Close the open end of a plastic tube on the back of an actuator. It has to snap on by hand, stay on when knocked, and come off for service.

Measure forward from the tube's end. There the tube is 18.7 mm outside and 15.2 in the bore. Two slots run round it, 3.4 mm wide, with their rear edges at 2.9; the bore there is 15.3 mm. Solid bridges 3.2 mm wide part the slots at 90 and 270 degrees, and the cap must not try to catch on them. A notch in the tube's end at 270 degrees, 2.3 mm wide and 1.5 deep, sets the cap's angle. Nuts for two switches sit inside the slots and begin 1.4 mm from the tube's end, so anything reaching in further should be narrow and stand at 120 and 300 degrees.

Switch blocks overhang the tube's end by 2.3 mm, so don't exceed its outside. Keep within 4 mm behind it. Oil mist; 4,000 a year.

Snapping on and off calls for a plastic that bends without cracking, so the cap is moulded in acetal.

Two hooks, 2.4 mm wide and 0.9 thick, reach through the bore and catch behind the slots' rear edges with 0.2 mm of play. Going in, each bends by about 0.55 mm. Over the 4.6 mm from floor to catch that strains it 1.5 × 0.9 × 0.55 / 4.6² = 3.5 %, briefly. Ramps on the noses press them inwards.

Windows through the end wall let the mould form the catches without slides. Through them a thin tool can also reach the hooks.

A key 2 mm wide fits the tube's notch. It stands 150 degrees from one hook, so the cap goes home only with both hooks clear of the bridges.

A 15 mm spigot centres the cap. It stands 2.7 mm behind the tube, with a 1.2 mm end wall, and tapers inward from the tube's outside so the switch blocks pass over it.

CAD program (CadQuery, mm):

```python
"""End cap. Closes the tube; two hooks catch behind the slots' edge. Its key lets it go home only with both hooks clear of the bridges.

Z runs forward, with the tube's end at -38. The hooks are drawn at 0 and 180 degrees; the cap is turned by +120 about Z to fit the tube.
"""

from math import radians, tan
import cadquery as cq

EDGE = 0.3
DRAFT, SHORT_DRAFT = 0.6, 1
FLANGE_Z = -16
TUBE_D = 19.2
TUBE_Z = -38
SLOT_Z = -33.4
SLOT_W = 3.4
END_Z, END_WALL, END_EDGE, END_ROOM_D, END_SPIGOT_D, END_SPIGOT_L = -40.7, 1.2, 0.5, 13.2, 15, 0.9
HOOK_X, HOOK_T, HOOK_W, HOOK_TIP_X, HOOK_NOSE, HOOK_ANGLE = 6.7, 0.9, 2.4, 8.15, 2, 120
HOOK_PLAY = 0.2
KEY_W = 2
KEY_H = 1.2
KEY_LEAD = 12
KEY_ANGLE = 270


def lean(length, angle=DRAFT):
    return length * tan(radians(angle))


def tube_radius(z):
    return TUBE_D / 2 - lean(FLANGE_Z - z)


def hook_window():
    """The opening in the end cap behind a hook's catch."""
    return (
        cq.Workplane("XY", origin=(HOOK_X, 0, END_Z))
        .rect(HOOK_TIP_X - HOOK_X + EDGE / 2, HOOK_W + EDGE, centered=(False, True))
        .extrude(catch_z - END_Z, taper=SHORT_DRAFT)
    )


rim = tube_radius(TUBE_Z)
floor_z, catch_z = END_Z + END_WALL, SLOT_Z - SLOT_W / 2 + HOOK_PLAY

cap = (
    cq.Workplane("XZ")
    .polyline([(0, END_Z), (rim - lean(TUBE_Z - END_Z, SHORT_DRAFT), END_Z), (rim, TUBE_Z), (END_SPIGOT_D / 2, TUBE_Z),
               (END_SPIGOT_D / 2 - 0.1, TUBE_Z + END_SPIGOT_L), (END_ROOM_D / 2, TUBE_Z + END_SPIGOT_L),
               (END_ROOM_D / 2 - 0.1, floor_z), (0, floor_z)])
    .close()
    .revolve(360, (0, 0), (0, 1))
    .faces("<Z").edges("%CIRCLE").fillet(END_EDGE)
)

# room for the hooks to bend
room = cq.Workplane("XY", origin=(0, 0, floor_z)).box(
    2 * HOOK_TIP_X + EDGE, 2 * HOOK_W, SLOT_W, centered=(True, True, False)
)
cap = cap.cut(room)

ramp = (
    cq.Workplane("XZ")
    .polyline([(HOOK_TIP_X, catch_z + EDGE), (HOOK_TIP_X, catch_z + HOOK_NOSE), (HOOK_X + EDGE, catch_z + HOOK_NOSE)])
    .close()
    .extrude(HOOK_W, both=True)
)
hook = (
    cq.Workplane("XY", origin=(HOOK_X - HOOK_T, 0, floor_z))
    .rect(HOOK_TIP_X - HOOK_X + HOOK_T, HOOK_W, centered=(False, True))
    .extrude(catch_z + HOOK_NOSE - floor_z, taper=DRAFT)
    .cut(ramp)
)
window = hook_window()
for angle in (0, 180):
    cap = cap.union(hook.rotate((0, 0, 0), (0, 0, 1), angle))
    cap = cap.cut(window.rotate((0, 0, 0), (0, 0, 1), angle))

# the key
key = (
    cq.Workplane("XY", origin=((END_ROOM_D / 2 + rim) / 2, 0, TUBE_Z))
    .rect(rim - END_ROOM_D / 2 - 2 * EDGE, KEY_W)
    .extrude(KEY_H, taper=KEY_LEAD)
    .rotate((0, 0, 0), (0, 0, 1), KEY_ANGLE - HOOK_ANGLE)
)

result = cap.union(key)
```
